Three panel switches at the back of a cart need a body round their contacts. It stands on top of a 20 mm wide rail, the datum, between two end pieces 124 mm apart. Each end piece reaches 4 mm inward with a tongue 35.6 mm wide, whose underside is 2.2 mm above the rail. A flat switch panel, 124 × 40 mm, is screwed to the end pieces with its underside at 38 mm; the switches hang up to 27 mm below that. The cable and the feet belong to the end pieces. Someone will hit the stop button with a fist, say 250 N. Rain splashes it at times. One per cart, 100 a year.

The end pieces take the cable and the fixings, so this body needs no holes for them and can have one section along its whole length. I saw it 124 mm long from extruded 6063 channel; a year's need is only 12.4 m, so the section must come from stock.

The channel is open at the top, 40 mm wide to match the panel and 38 mm high to meet it. Its floor and sides are 2 mm. The floor slips under the end pieces' tongues with 0.2 mm to spare, and they hold it down on the rail. Inside, 36 mm gives the tongues 0.2 mm each side.

The switches end at least 9 mm above the floor, which leaves room for wires. A blow on the stop passes down the side walls to the floor, which overhangs the rail; 125 N at 9 mm, spread over the length, bends it to about 14 MPa. Grooves along the sides, or sides extruded 38 mm high, would need a die of their own for those 12.4 m a year. So the sides are plain, and I mill them down by 2 mm from a stock channel of 40 × 40 × 2 mm.

Rain can creep in under the panel, which lies on the sides without a seal, and a closed floor would hold it under the contacts. Four 5 mm holes through the floor let it out. They lie 10 mm from each end and 14 mm to each side of the middle, where they clear the rail and the side walls by 1.5 mm.

The model, in FreeCAD:

```python
"""Switch housing."""

import FreeCAD as App
import Part
from FreeCAD import Vector

SWITCH_LENGTH, SWITCH_WIDTH, SWITCH_HIGH, SWITCH_WALL = 124, 40, 38, 2
DRAIN_D, DRAIN_END, DRAIN_ASIDE = 5, 10, 14  # holes in the floor: from each end, and from the middle


def switch_outline():
    """The extruded channel's corners, anticlockwise, with Y up from its underside. Its sides are milled down from 40."""
    out = SWITCH_WIDTH / 2
    half = [(out, 0), (out, SWITCH_HIGH), (out - SWITCH_WALL, SWITCH_HIGH), (out - SWITCH_WALL, SWITCH_WALL)]
    return half + [(-x, y) for x, y in reversed(half)]


points = [Vector(x, y, -SWITCH_LENGTH / 2) for x, y in switch_outline()]
profile = Part.Face(Part.makePolygon(points + points[:1]))
housing = profile.extrude(Vector(0, 0, SWITCH_LENGTH))

# drains, beside the rail
drain_z = SWITCH_LENGTH / 2 - DRAIN_END
drains = [
    Part.makeCylinder(DRAIN_D / 2, 3 * SWITCH_WALL, Vector(x, -SWITCH_WALL, z), Vector(0, 1, 0))
    for x in (-DRAIN_ASIDE, DRAIN_ASIDE)
    for z in (-drain_z, drain_z)
]

result = housing.cut(drains)
Part.show(result)
```
